At the end of each arm of a crawling robot, this piece holds eight steel spines that grip hard floors and short carpet. The datum is the top face of the arm's strip at the middle of its four M2 screws, which stand on a 9 mm square and come from below: the strip is 2.4 mm thick and 13.2 mm wide, ends 12.8 mm outward, and widens to 20 mm from 14 mm inward; the floor lies about 6 mm below the datum. The spines are M2 x 10 set screws with lock nuts 4 mm across flats, four a side at 7.5 mm pitch, pointing outward and 35° down and standing out 6 mm; they press with 1.5 N in use and 5.7 N at most, push sideways with up to 5 N, and have to be replaceable, and ten feet are made a year.

Only the spines should touch the floor, and they must screw in and out many times. The body is ABS with heat-set M2 inserts, as threads cut in plastic would wear.

The shape is a block 30 x 30 mm in plan with two cheeks square to the spines, so each lock nut sits flat. The cheeks end 4.5 mm below the strip's top and the spine tips reach 6.2 mm, which leaves 1.7 mm under the plastic. The strip's screw heads end at 4.4 mm, just inside the cheeks.

The strip lies in a slot with 0.2 mm a side, closed at the outer end by a 2 mm wall. Just under 1 mm of plastic remains between this slot and the spines' bores. Above the strip, 3.8 mm of material takes the 3 mm inserts for its screws.

It is printed on its top face, and the shoulders are sloped so that no support is needed.

The model, in FreeCAD:

```python
"""Foot. The strip's top face lies on z = 0."""

import math
import FreeCAD as App
import Part
from FreeCAD import Vector

M2_CLEAR = 2.2
LONG_INSERT = (2, 3, 4)
SHORT_INSERT = (2, 3, 3)
HORN_SQUARE = 9
STRIP_W = 20
STRIP_T = 2.4
FOOT_L, FOOT_W, FOOT_TOP, FOOT_TOP_W, FOOT_STEP, FOOT_CHEEK = 30, 30, 3.8, 25, 0.8, 7
TONGUE_W, TONGUE_SHOULDER, FOOT_END_WALL, STRIP_PLAY = 13.2, 1, 2, 0.2
SPINES = 4
SPINE_PITCH = 7.5
SPINE_DROP = 35
SPINE_SEAT = 4
HORN_HOLES = [(x * HORN_SQUARE / 2, y * HORN_SQUARE / 2) for x in (-1, 1) for y in (-1, 1)]


def polar(r, bearing):
    return (r * math.cos(math.radians(bearing)), r * math.sin(math.radians(bearing)))


def row(count, pitch, y=0):
    """Places of a row along x, here of the spines."""
    return [((k - (count - 1) / 2) * pitch, y) for k in range(count)]


def foot_section():
    """Half the foot's outline (y, z), and the seat of a spine on its cheek."""
    sin, cos = math.sin(math.radians(SPINE_DROP)), math.cos(math.radians(SPINE_DROP))
    edge = (FOOT_W / 2, FOOT_TOP - FOOT_STEP - (FOOT_W - FOOT_TOP_W) / 2 * sin / cos)
    keel = (edge[0] - FOOT_CHEEK * sin, edge[1] - FOOT_CHEEK * cos)
    inner = (keel[0] - (-STRIP_T - keel[1]) * cos / sin, -STRIP_T)
    points = [(FOOT_TOP_W / 2, FOOT_TOP), (FOOT_TOP_W / 2, FOOT_TOP - FOOT_STEP), edge, keel, inner]
    return points, (edge[0] - SPINE_SEAT * sin, edge[1] - SPINE_SEAT * cos)


def spine_seats():
    """Points on the foot's cheeks, each with the direction of its spine."""
    y, z = foot_section()[1]
    out, down = polar(1, SPINE_DROP)
    return [(Vector(x, s * y, z), Vector(0, s * out, -down)) for s in (-1, 1) for x, _ in row(SPINES, SPINE_PITCH)]


side = foot_section()[0]
outline = [Vector(-FOOT_L / 2, y, z) for y, z in [(-y, z) for y, z in side] + side[::-1]]
foot = Part.Face(Part.makePolygon(outline + outline[:1])).extrude(Vector(FOOT_L, 0, 0))

# seat of the strip's tongue
for length, width in (
    (TONGUE_SHOULDER + STRIP_PLAY, STRIP_W + 2 * STRIP_PLAY),
    (FOOT_L - FOOT_END_WALL, TONGUE_W + 2 * STRIP_PLAY),
):
    foot = foot.cut(Part.makeBox(length, width, FOOT_CHEEK, Vector(-FOOT_L / 2, -width / 2, -FOOT_CHEEK)))

for x, y in HORN_HOLES:
    foot = foot.cut(Part.makeCylinder(SHORT_INSERT[1] / 2, SHORT_INSERT[2], Vector(x, y, 0)))
    foot = foot.cut(Part.makeCylinder(M2_CLEAR / 2, 2 * FOOT_TOP, Vector(x, y, 0)))

for seat, spine in spine_seats():
    foot = foot.cut(Part.makeCylinder(LONG_INSERT[1] / 2, LONG_INSERT[2] + 1, seat, spine * -1))

result = foot.removeSplitter()
Part.show(result)
```
